The cover closes a gel-filled power module and supports its three terminals. Datum: sink face, module centre, mm.

- Housing edge at z = 21: 91.6 x 33.6, bolt recesses 12.6 wide about x = ±40, tongue 0.8 thick, 1.5 high, its outer face 0.9 inside that edge.
- Terminals at x = -23, 0, 23. Copper straps, 2 thick and up to 15 wide, rise with inner faces at y = -12.7, 12.7, -12.7, and after fitting are folded at inside radius 2 to z = 29.
- Under each strap a loose M6 nut, 10 across flats, 5.2 high, must not turn at 5 N m. Screw tips reach z = 21.8 and must stay out of the interior.
- Earthed spring leaves below reach z = 19.1, their screw heads 22.1; the heads are 5.5 across, at (±3.5, -11) and (±25.5, 11).
- Tab holders at (39, ±11.55): rims at z = 22.5, openings 9.2 x 5.2. Insulated plugs enter from above.
- Surface path between straps: 12 minimum.
- Air over the gel must breathe.
- V-0; 20,000 a year.

The fold needs a firm edge and the nuts need pockets, so I mould both into one PBT-GF30 V0 cover. Each strap passes a slot 2.4 mm wide. The slot's inner wall leads the strap in from below and ends in a 2 mm radius, which serves as the folding anvil.

The hexagon pockets are 10.2 mm across flats at the top. Below each, a closed well ends at z = 21, leaving 0.8 mm under the screw. Its underside at z = 20 clears the leaves by 0.9 mm, and the higher screw heads stand at least 4.3 mm to the side of it.

A groove with a rib 2 mm high runs between terminals and stretches the surface path from 8 to about 13.5 mm. Two shrouds, 10 x 6 mm at the top, taper to the holders' rims and keep them down. Two 1.5 mm vents open under the outer straps.

CAD program (build123d, mm):

```python
"""Cover."""

from math import radians, tan
from build123d import *

LENGTH, WIDTH, CORNER_R, EDGE_R = 92, 34, 0.6, 0.4
SEAM_Z = 21
END_Z = 28
DECK_Z = 29
MOUNT_X = 40
RECESS_W = 12.2
DECK_X, GROOVE_W, RIB_W, RIB_H, SEAM_GAP = 32.5, 4.6, 1.6, 1, 0.2
DRAFT = 0.5
WALL = 1.7
SKIRT_Z = 0.4
CEILING_Z = 26.8
ROOT_R = 0.4
PLAY, SEAT_PLAY, LOOSE, TONGUE_T, TONGUE_H, VENT_D, VENT_Y = 0.1, 0.2, 0.3, 0.8, 1.5, 1.5, 8.5
ANVIL_T = 1.8
LEAD_IN = 0.8
PITCH = 23
TERMINAL_W = 15
STRAP_T = 2
RISER_Y = 12.7
BEND_R = 2
NUT_H, POCKET_AF, POCKET_WALL, WELL_D, WELL_DEPTH, WELL_WALL = 5.2, 10.2, 1.2, 6.4, 8, 1
SHROUD_X, SHROUD_L, SHROUD_W = 39, 10, 6
SHROUD_DRAFT = 4
LEAN = (SEAM_Z - SKIRT_Z) * tan(radians(DRAFT))
TAB_Y = (WIDTH + RECESS_W) / 4
TONGUE_Z = SEAM_Z + TONGUE_H
TERMINALS = [(x, 0) for x in (-PITCH, 0, PITCH)]
FOLDS = [Location(at, turn) for at, turn in zip(TERMINALS, (180, 0, 180))]  # each strap rises at its own +y
SHROUDS = [(SHROUD_X, y) for y in (-TAB_Y, TAB_Y)]
ALONG_Y = (Align.CENTER, Align.MIN)


def up_from(z):
    return Plane.XY.offset(z)


def down_from(z):
    return Plane((0, 0, z), (1, 0, 0), (0, 0, -1))


def at_corner(sketch, *points):
    return [sketch.vertices().sort_by_distance((x, y, 0))[0] for x, y in points]


def at_height(part, z):
    return part.edges().filter_by(Plane.XY).filter_by_position(Axis.Z, z - 0.01, z + 0.01)


def plan(inset):
    """The case's outline, drawn in by inset, with a U at each end for a mounting bolt."""
    with BuildSketch() as sketch:
        Rectangle(LENGTH - 2 * inset, WIDTH - 2 * inset)
        with PolarLocations(LENGTH / 2, 2):
            SlotCenterToCenter(LENGTH - 2 * MOUNT_X, RECESS_W + 2 * inset, mode=Mode.SUBTRACT)
        ends = sketch.vertices().group_by(Axis.X)
        fillet(ends[0] + ends[-1], CORNER_R)
    return sketch.sketch


pocket_z, well_z, top_z = DECK_Z - NUT_H - PLAY, DECK_Z - WELL_DEPTH, DECK_Z + RIB_H
anvil_y, lip_y = RISER_Y - PLAY, RISER_Y + STRAP_T + LOOSE
with BuildPart() as part:
    with BuildSketch(up_from(SEAM_Z + SEAM_GAP)):
        add(plan(LEAN))
    extrude(amount=top_z - SEAM_Z - SEAM_GAP, taper=DRAFT)
    # Three seats; the grooves and ribs between them lengthen the creepage path
    with BuildSketch(Plane.XZ), Locations((0, END_Z)):
        Rectangle(LENGTH, top_z - END_Z, align=ALONG_Y)
        Rectangle(2 * DECK_X, DECK_Z - END_Z, align=ALONG_Y, mode=Mode.SUBTRACT)
        with GridLocations(PITCH, 0, 2, 1):
            Rectangle(GROOVE_W, DECK_Z - END_Z, align=ALONG_Y)
            RectangleRounded(RIB_W, 2 * (top_z - END_Z), CORNER_R, mode=Mode.SUBTRACT)
    extrude(amount=WIDTH / 2, both=True, mode=Mode.SUBTRACT)
    fillet(at_height(part, END_Z).filter_by(lambda edge: abs(edge.center().X) > DECK_X + PLAY), EDGE_R)
    # Rebate for the housing's tongue, and the room
    with BuildSketch(up_from(SEAM_Z)):
        add(plan(LEAN + WALL - TONGUE_T - PLAY))
    extrude(amount=TONGUE_H, mode=Mode.SUBTRACT)
    with BuildSketch(up_from(TONGUE_Z)):
        add(plan(LEAN + WALL))
    extrude(amount=CEILING_Z - TONGUE_Z, taper=DRAFT, mode=Mode.SUBTRACT)
    fillet(at_height(part, CEILING_Z), ROOT_R)
    # Shrouds round the tabs; they narrow to the rims of the tab holders, and hold these down
    with BuildSketch(down_from(CEILING_Z)), Locations(*SHROUDS):
        RectangleRounded(SHROUD_L + 2 * POCKET_WALL, SHROUD_W + 2 * POCKET_WALL, CORNER_R)
    extrude(amount=CEILING_Z - TONGUE_Z, taper=DRAFT)
    with BuildSketch(down_from(END_Z)), Locations(*SHROUDS):
        RectangleRounded(SHROUD_L, SHROUD_W, ROOT_R)
    extrude(amount=END_Z - TONGUE_Z, taper=SHROUD_DRAFT, mode=Mode.SUBTRACT)
    # Nut pockets, each over a closed well for the screw's tip
    with BuildSketch(down_from(CEILING_Z)), Locations(*TERMINALS):
        RegularPolygon(POCKET_AF / 2 + POCKET_WALL, 6, major_radius=False)
    extrude(amount=CEILING_Z - pocket_z + POCKET_WALL, taper=DRAFT)
    with BuildSketch(down_from(pocket_z)), Locations(*TERMINALS):
        Circle(WELL_D / 2 + WELL_WALL)
    extrude(amount=pocket_z - well_z + WELL_WALL, taper=DRAFT)
    with BuildSketch(down_from(DECK_Z)), Locations(*TERMINALS):
        RegularPolygon(POCKET_AF / 2, 6, major_radius=False)
    extrude(amount=DECK_Z - pocket_z, taper=DRAFT, mode=Mode.SUBTRACT)
    with BuildSketch(down_from(pocket_z)), Locations(*TERMINALS):
        Circle(WELL_D / 2)
    extrude(amount=pocket_z - well_z, taper=DRAFT, mode=Mode.SUBTRACT)
    # Slots for the upright straps: the inner wall leads each one in, and is the anvil that it is folded over
    with BuildSketch(up_from(CEILING_Z)), Locations(*FOLDS), Locations((0, anvil_y - ANVIL_T)):
        Rectangle(TERMINAL_W, ANVIL_T, align=ALONG_Y)
    extrude(amount=TONGUE_Z - CEILING_Z, taper=DRAFT)
    for place in FOLDS:
        with BuildSketch(Plane(place * Plane.YZ.location)) as slot:
            Polygon((anvil_y - LEAD_IN, TONGUE_Z), (lip_y, TONGUE_Z), (lip_y, top_z), (0, top_z), (0, DECK_Z), (anvil_y, DECK_Z), (anvil_y, CEILING_Z), align=None)
            fillet(at_corner(slot, (anvil_y, DECK_Z)), BEND_R)
        extrude(amount=TERMINAL_W / 2 + SEAT_PLAY, both=True, mode=Mode.SUBTRACT)
    # The air over the gel breathes through two vents under the folded straps
    with Locations((-PITCH, -VENT_Y), (PITCH, -VENT_Y)):
        Hole(VENT_D / 2)

result = part.part
```
